A servo motor sticks out of the round end of a robot's elbow housing and needs a cover. Measure from the motor's axis at the housing's end face.

- Housing end: 151 mm across, with an opening of 124 mm.
- Six M4 threads, 9 mm deep, on a 140 mm circle, at 10°, 70° and so on.
- Motor body: within a radius of 43 mm, ending 76 mm beyond the face. Its encoder socket reaches a radius of 55 mm at −70°, from 56 to 66 mm beyond the face.
- Its power socket reaches a radius of 58.3 mm at −20°, from 26 to 39 mm beyond the face. Leave at least 3 mm free over it.
- The elbow swings, so weight matters, and the cover may be knocked.
- Dust and splashes, IP54.
- A dealer removes it with a hex key.
- 300 are needed each year.

One socket corner decides this shape. A plain round cup of 64 mm radius with a 4 mm wall would clear it by only 0.3 mm. A cup of 68 mm all round would run into the screws, whose head seats begin at 65.75 mm. So the cup stays at 64 mm and bulges to 68 mm at −20° only, midway between two screws. That gives 4.3 mm over the power socket; the encoder's keeps 2.6 mm under the round part.

A lopsided cup this deep suits a sand casting, and A356 keeps it light on a swinging joint. The pattern draws straight off the flange with 2° of draft.

The cup stands 86 mm high, so its ceiling clears the motor's end by 6 mm. The flange is 152 mm across, so it overhangs the housing's edge by about 0.5 mm all round, which does no harm. Its face is milled and sealed with liquid gasket. Spot faces leave 4 mm under the M4 heads. The outer end is rounded to 10 mm.

CAD program (CadQuery, mm):

```python
"""Elbow motor cover."""

from math import acos, cos, radians, sin, tan

import cadquery as cq

CLEARANCE = {3: 3.4, 4: 4.5, 5: 5.5, 6: 6.6, 8: 9, 10: 11, 16: 18}
CAP_HEAD = {3: 5.5, 4: 7, 5: 8.5, 6: 10, 8: 13, 10: 16, 16: 24}

SOCKET_BULGE = -20  # degrees: the cover stands out here, between two screws, and clears the power socket by 4
DRUM_PCD = 140
FLANGE_R = 76
CUP_R = 64
BULGE_X, BULGE_R = 38, 30
HEIGHT, DRAFT, EDGE, SCREW = 86, 2, 10, 4

COVER_WALL, COVER_FLANGE_T, COVER_STOCK = 4, 4, 2
FLANGE_TOP = COVER_FLANGE_T + 1.5


def mound(inset, height, edge):
    """A drafted extrusion with a rounded top edge: what one half of a mould forms."""
    r, s = CUP_R - inset, BULGE_R - inset
    a = acos((r - s) / BULGE_X)
    return (
        cq.Workplane("XY", origin=(0, 0, -COVER_STOCK))
        .transformed(rotate=(0, 0, SOCKET_BULGE))
        .moveTo(r * cos(a), r * sin(a))
        .threePointArc((-r, 0), (r * cos(a), -r * sin(a)))
        .lineTo(BULGE_X + s * cos(a), -s * sin(a))
        .threePointArc((BULGE_X + s, 0), (BULGE_X + s * cos(a), s * sin(a)))
        .close()
        .extrude(COVER_STOCK + height, taper=DRAFT)
        .faces(">Z")
        .edges()
        .fillet(edge)
    )


flange_h = COVER_STOCK + FLANGE_TOP
flange = (
    cq.Workplane("XZ")
    .polyline([
        (0, -COVER_STOCK),
        (FLANGE_R, -COVER_STOCK),
        (FLANGE_R - flange_h * tan(radians(DRAFT)), FLANGE_TOP),
        (0, FLANGE_TOP),
    ])
    .close()
    .revolve(360, (0, 0), (0, 1))
    .faces(">Z")
    .edges()
    .fillet(2)
)

# The corner between the cup and the flange
inside = FLANGE_R - 4
casting = (
    flange.union(mound(0, HEIGHT, EDGE))
    .edges(cq.selectors.BoxSelector(
        (-inside, -inside, FLANGE_TOP - 0.5), (inside, inside, FLANGE_TOP + 0.5), boundingbox=True))
    .fillet(2)
)

room = mound(COVER_WALL, HEIGHT - COVER_WALL, max(EDGE - COVER_WALL, 3))
stock = cq.Workplane("XY", origin=(0, 0, -COVER_STOCK - 1)).rect(
    2 * FLANGE_R + 6, 2 * FLANGE_R + 6).extrude(COVER_STOCK + 1)

result = (
    casting.cut(room)
    .cut(stock)
    .copyWorkplane(cq.Workplane("XY", origin=(0, 0, COVER_FLANGE_T + 4)))
    .polarArray(DRUM_PCD / 2, SOCKET_BULGE + 30, 360, 6)
    .cboreHole(CLEARANCE[SCREW], CAP_HEAD[SCREW] + 1.5, 4)
)
```
